- Turns shaft torque into belt pull in a linear axis: 160 mm of belt travel per turn.
- Belt: AT5 profile, 5 mm pitch, 50 wide, each run set to 1,100 N.
- Shaft: 22 diameter with a 6 x 6 x 50 key standing 2.5 proud, centred on the pulley's middle.
- Spacers of 30 and 27 outside diameter clamp the pulley endwise, 53 apart.
- A guide ring on each end face: 56 outside, 31 bore, three M3 screws on a 41 circle.
- Torque: 28.6 N·m at peak, reversing several times a minute at up to 1,000 rpm.
- Dry and enclosed.
- Quantity: 300 a year.

A travel of 160 mm at 5 mm pitch fixes 32 teeth. Toothed bar in 6061-T6 already has them, so the pulley is a 53 mm length, bored and broached, then anodised. No gear cutting is needed. The tips come to 49.7 mm, and 53 mm of width gives the belt 3 mm of play between the guide rings.

At peak the key carries 28,600 / 11 = 2,600 N. Over its 44 mm of straight flank and 2.5 mm of height that is 24 MPa, which aluminium stands. About 9.8 mm of metal remains between keyway and tooth floor.

Two M6 set screws, 12 mm either side of the middle, press on the key. At 8 mm long they end 2 mm below the tooth floor, so the belt never touches them. The M3 threads are 8 mm deep at each end.

The part in build123d (millimetres):

```python
"""Drive pulley."""

from math import cos, pi, radians, sin, tan
from build123d import *

PITCH = {3: 0.5, 4: 0.7, 5: 0.8, 6: 1.0, 8: 1.25}
CORE = {3: 2.5, 4: 3.3, 5: 4.2, 6: 5.0, 8: 6.8}
LEAD_IN = 0.5
KEY = 6
KEY_IN_HUB = 2.8
UP, DOWN = Rot(0, 0, 0), Rot(180, 0, 0)
RIGHT = Rot(0, 90, 0)
SIDES = (-1, 1)
HANGING = (Align.CENTER, Align.CENTER, Align.MAX)
BELT_PITCH = 5
CORD = 0.61
GROOVE_FLOOR, GROOVE_DEPTH, GROOVE_FLANK = 2.7, 1.25, 25
MAIN_TEETH = 32
MAIN_BELT_W = 50
MAIN_PULLEY_W = MAIN_BELT_W + 3
FLANGE_CIRCLE = 41
FLANGE_THREAD = 8
FLANGE_HOLES = [(FLANGE_CIRCLE / 2 * cos(radians(a)), FLANGE_CIRCLE / 2 * sin(radians(a))) for a in (60, 180, 300)]
PULLEY_BORE = 22
PULLEY_SET_SCREWS, PULLEY_SPOT = [MAIN_PULLEY_W / 2 + s * 12 for s in SIDES], (7, 1.5)  # both on the key; diameter and depth of their spot faces


def spots(facing, points):
    """Places for holes and screws on a face that looks the given way."""
    return Locations(*[Pos(*point) * facing for point in points])


def drilled(d, depth):
    Cylinder(d / 2, depth, align=HANGING, mode=Mode.SUBTRACT)


def tapped(size, depth):
    """A blind thread, with two pitches of its core hole under it."""
    drilled(size, depth)
    drilled(CORE[size], depth + 2 * PITCH[size])


def bored(d, depth):
    """A seat with its lead-in."""
    drilled(d, depth)
    Cone(d / 2, d / 2 + LEAD_IN, LEAD_IN, align=HANGING, mode=Mode.SUBTRACT)


def mirrored(half):
    """A closed outline from its right half."""
    return half + [(-u, v) for u, v in reversed(half)]


def outline(points, radius=0):
    with BuildSketch() as shape:
        with BuildLine():
            Polyline(points, close=True)
        make_face()
        if radius:
            fillet(shape.vertices(), radius)
    return shape.sketch


def pulley_tips(teeth):
    return teeth * BELT_PITCH / pi - 2 * CORD


def toothed(teeth):
    """Section of AT5 pulley bar, with a tooth on +x."""
    floor, tall = pulley_tips(teeth) / 2 - GROOVE_DEPTH, GROOVE_DEPTH + 0.2
    half = [(GROOVE_FLOOR / 2, 0), (GROOVE_FLOOR / 2 + tall * tan(radians(GROOVE_FLANK)), tall)]
    groove = outline([(v, u) for u, v in mirrored(half)])
    with BuildSketch() as section:
        Circle(pulley_tips(teeth) / 2)
        with PolarLocations(floor, teeth, 180 / teeth):
            add(groove, mode=Mode.SUBTRACT)
    return section.sketch


def keyed_bore(d, width):
    """A reamed bore with its keyway on +x, from z = 0 up."""
    for facing, z in ((DOWN, 0), (UP, width)):
        with spots(facing, [(0, 0, z)]):
            bored(d, width)
    Box(d / 2 + KEY_IN_HUB, KEY, width, align=(Align.MIN, Align.CENTER, Align.MIN), mode=Mode.SUBTRACT)


def flange_threads():
    for facing, z in ((DOWN, 0), (UP, MAIN_PULLEY_W)):
        with spots(facing, [(x, y, z) for x, y in FLANGE_HOLES]):
            tapped(3, FLANGE_THREAD)


with BuildPart() as pulley:
    extrude(toothed(MAIN_TEETH), MAIN_PULLEY_W)
    keyed_bore(PULLEY_BORE, MAIN_PULLEY_W)
    flange_threads()
    with spots(RIGHT, [(pulley_tips(MAIN_TEETH) / 2, 0, z) for z in PULLEY_SET_SCREWS]):
        drilled(*PULLEY_SPOT)
        drilled(6, pulley_tips(MAIN_TEETH) / 2)

result = pulley.part
```
